Background: on a small school robot arm, this part turns on the base servo and carries the shoulder. Datum: centre of the base servo's horn face, z up.
- The horn is a 20 mm disc with four M3 threads in a cross on a 14 mm circle. Nothing else centres the part. The horn's centre screw must stay reachable.
- The shoulder axis runs along x at z = 28.5.
- Two 20 mm horns face outward at x = ±25.5, each with four M2 threads in a cross on a 14 mm circle and a centre screw driven from outside.
- Between them a servo swings 90 degrees each way. Its lower end sweeps a 17 mm radius.
- Loads: 1.67 N m about either axis, and 50 N downward at the shoulder, normally shared by both sides. A knock can put 3.2 N m on the shoulder axis.
- 3,000 a year.

Two horn faces above a third suggest a U: one strip of 1.5 mm 5052-H32, cut by laser, with both cheeks bent up to 51 mm inside.

The floor's four holes are 3.2 mm, a close fit on M3, because these screws alone centre the turret. The 8 mm hole between them passes the centre screw and its driver; each cheek has one too. The cheeks taper from 36 mm at the foot to a 12.4 mm radius round the axis, 2.4 mm more than the horn. The floor's top lies 27 mm below the axis, 10 mm clear of the servo's sweep.

Cable slots 4 mm wide cut the floor and the cheeks. Beside the floor slots only 9 mm of metal remains, and that is the weak section. With 25 N on each cheek, 25 x 11.75 / 3.4 mm³ gives about 87 MPa. All 50 N on one cheek would give about 175 MPa, around yield, so that case needs a test, as does the knock.

The part in build123d (millimetres):

```python
"""Turret."""

import math
from build123d import *

SHOULDER_Z = 95
SHEET = 1.5
BEND_R = 1.5  # least inside radius of 5052-H32
BEND = BEND_R + SHEET
SLOT_W = 4  # cable slots
CENTRE_HOLE = 8  # passes the horn's centre screw and its driver
CLEAR = {1.6: 1.8, 2: 2.2, 2.5: 2.7, 3: 3.4, 4: 4.3}
HORN_PCD = 14  # servo horn pattern: four holes in a cross
CROSS = [(HORN_PCD / 2, 0), (0, HORN_PCD / 2), (-HORN_PCD / 2, 0), (0, -HORN_PCD / 2)]
CUP_H = 4.5
PLATE_T = 2
PLATE_TOP = CUP_H + PLATE_T
PEDESTAL_H = 40
COVER_Z = PLATE_TOP + PEDESTAL_H
COVER_TOP = COVER_Z + SHEET
YAW_BOSS = 13.5
BIG_HORN = (20, 2.5, 9, 4.7)  # disc diameter and thickness, hub diameter, whole height
YAW_HORN_FACE = YAW_BOSS + 0.3 + BIG_HORN[3]
TURRET_Z = COVER_TOP + YAW_HORN_FACE
TURRET_W, TURRET_FOOT, TURRET_WAIST, TURRET_TOP_R = 54, 36, 25, 12.4
TURRET_AXIS = SHOULDER_Z - TURRET_Z
TURRET_SLOT_L, TURRET_SLOT_Z = 20, 8
TURRET_FLARE = (15, 22.5)  # the floor widens from its waist to the cheeks between these
FLOOR_SLOT_X, FLOOR_SLOT_L = 14.5, 16
TURRET_HOLE = 3.2  # close clearance for M3: these screws centre the turret on its horn
STANDING = (Align.CENTER, Align.MIN)


def channel(plane, width, height):
    """Section of a bent U: the web's outer face lies on the plane's x axis, the legs rise along its y."""
    with BuildSketch(plane) as section:
        RectangleRounded(width, height + 2 * BEND, BEND, align=STANDING)
        with Locations((0, SHEET)):
            RectangleRounded(width - 2 * SHEET, height + BEND, BEND_R, align=STANDING, mode=Mode.SUBTRACT)
        Rectangle(width, height, align=STANDING, mode=Mode.INTERSECT)
    return section.sketch


def rounded(plane, corners):
    """A polygon of (x, y, radius) corners."""
    with BuildSketch(plane) as outline:
        with BuildLine():
            Polyline(*[corner[:2] for corner in corners], close=True)
        make_face()
        for x, y, radius in corners:
            if radius:
                fillet(outline.vertices().sort_by_distance((x, y, 0))[0], radius)
    return outline.sketch


def both_sides(half):
    return half + [(-x, y, radius) for x, y, radius in reversed(half)]


foot, rise = TURRET_FOOT / 2, TURRET_AXIS - BEND
lean = math.acos(TURRET_TOP_R / math.hypot(foot, rise)) - math.atan2(rise, foot)
touch = (TURRET_TOP_R * math.cos(lean), TURRET_AXIS + TURRET_TOP_R * math.sin(lean))
with BuildPart() as turret:
    extrude(channel(Plane.XZ, TURRET_W, TURRET_AXIS + TURRET_TOP_R + 1), amount=foot, both=True)
    with BuildSketch(Plane.YZ):
        with BuildLine():
            Polyline(touch, (foot, BEND), (foot, 0), (-foot, 0), (-foot, BEND), (-touch[0], touch[1]))
            ThreePointArc((-touch[0], touch[1]), (0, TURRET_AXIS + TURRET_TOP_R), touch)
        make_face()
        with Locations((0, TURRET_SLOT_Z)):
            SlotOverall(TURRET_SLOT_L, SLOT_W, mode=Mode.SUBTRACT)
        with Locations((0, TURRET_AXIS)):
            Circle(CENTRE_HOLE / 2, mode=Mode.SUBTRACT)
            with Locations(*CROSS):
                Circle(CLEAR[2] / 2, mode=Mode.SUBTRACT)
    extrude(amount=TURRET_W, both=True, mode=Mode.INTERSECT)
    for end in (1, -1):
        waist = both_sides([(TURRET_FLARE[1], end * (foot + 1), 0), (TURRET_FLARE[1], end * foot, 0), (TURRET_FLARE[0], end * TURRET_WAIST / 2, 3)])
        extrude(rounded(Plane.XY, waist), amount=SHEET, dir=(0, 0, 1), mode=Mode.SUBTRACT)
    with BuildSketch():
        Circle(CENTRE_HOLE / 2)
        with Locations(*CROSS):
            Circle(TURRET_HOLE / 2)
        with Locations((FLOOR_SLOT_X, 0), (-FLOOR_SLOT_X, 0)):
            SlotOverall(FLOOR_SLOT_L, SLOT_W, rotation=90)
    extrude(amount=SHEET, mode=Mode.SUBTRACT)

result = turret.part
```
